A ball bearing sits in the hub of a motor's front flange and must not creep out to the rear. Design the part that keeps it there.

The bearing's outer ring is 47 mm across. Its flat face starts at 40.4 mm diameter; inside that, the seal lies 0.4 mm lower. The ring stands 0.08 to 0.30 mm proud of the hub, depending on tolerances. The hub has three M3 threads, equally spaced on a 56 mm circle. Through the middle turn the bearing's inner ring, 28.6 mm across, and a shaft collar of 26 mm.

The shaft pushes rearward with up to 147 N. Winding supports begin 3.2 mm behind the ring's face, outside a 66 mm circle. Inside that circle the coils begin at 3.7 mm, with a gap between two coils behind each thread. The housing round it all has a 74 mm bore. It runs at about 110 °C in clean, dry air. Quantity: 50,000 a year.

A flat ring does this job, pierced and blanked from 2 mm galvanised strip in one die. It needs no machining, and the zinc protects it in storage.

The 40 mm bore covers the whole face of the outer ring and clears the turning inner ring by 5.7 mm a side. The outside is 66 mm, which leaves 3.3 mm of metal beyond the 3.4 mm screw holes and 4 mm to the housing.

Because the bearing stands proud, the plate meets the ring before the hub, so the screws always clamp the ring. A plate with a machined step would do the same, but would add a turning operation.

At 2 mm it stays 1.2 mm clear of the winding supports. The screws must have low button heads (ISO 7380, 1.65 mm high). These end 2 + 1.65 = 3.65 mm behind the ring's face, inside the circle of supports and facing the gaps between the coils. A 3 mm cap head would reach in among the coils. The thrust alone gives 147 × 7.8/2π = 182 N mm. On the 9.6 x 2 mm section beside a hole, that is 29 MPa. Bending between the screws adds 49 × 48/12 = 196 N mm, or 31 MPa. The sum is well below 140 MPa, a low yield for such steel. Clamping loads the plate far more. At 1 N m an M3 screw pulls with about 1000/(0.2 × 3) = 1,670 N. Three of them, 4.5 mm outside the bearing, give 5000 × 4.5/2π = 3,580 N mm, or 560 MPa, so the plate yields and bends until it rests on the hub at the screws. The hub stops it after 0.30 mm at most, a strain of about 0.30/4.5 × 1/20 = 0.3%, while such steel stretches by some 20% before it breaks. The plate takes a slight set and still presses on the ring. Screw torque must be controlled, at 1 N m, and a plate that has been taken off must be replaced.

CAD program (CadQuery, mm):

```python
"""Bearing plate."""

import cadquery as cq

CLEAR = {2: 2.2, 2.5: 2.8, 3: 3.4, 4: 4.5}
PLATE_D, PLATE_BORE, PLATE_T, PLATE_PCD = 66, 40, 2, 56

plate = (
    cq.Workplane("XY")
    .circle(PLATE_D / 2)
    .circle(PLATE_BORE / 2)
    .extrude(PLATE_T)
    .faces(">Z")
    .workplane(origin=(0, 0, PLATE_T))
    .polarArray(PLATE_PCD / 2, 0, 360, 3)
    .hole(CLEAR[3])
)

result = plate
```
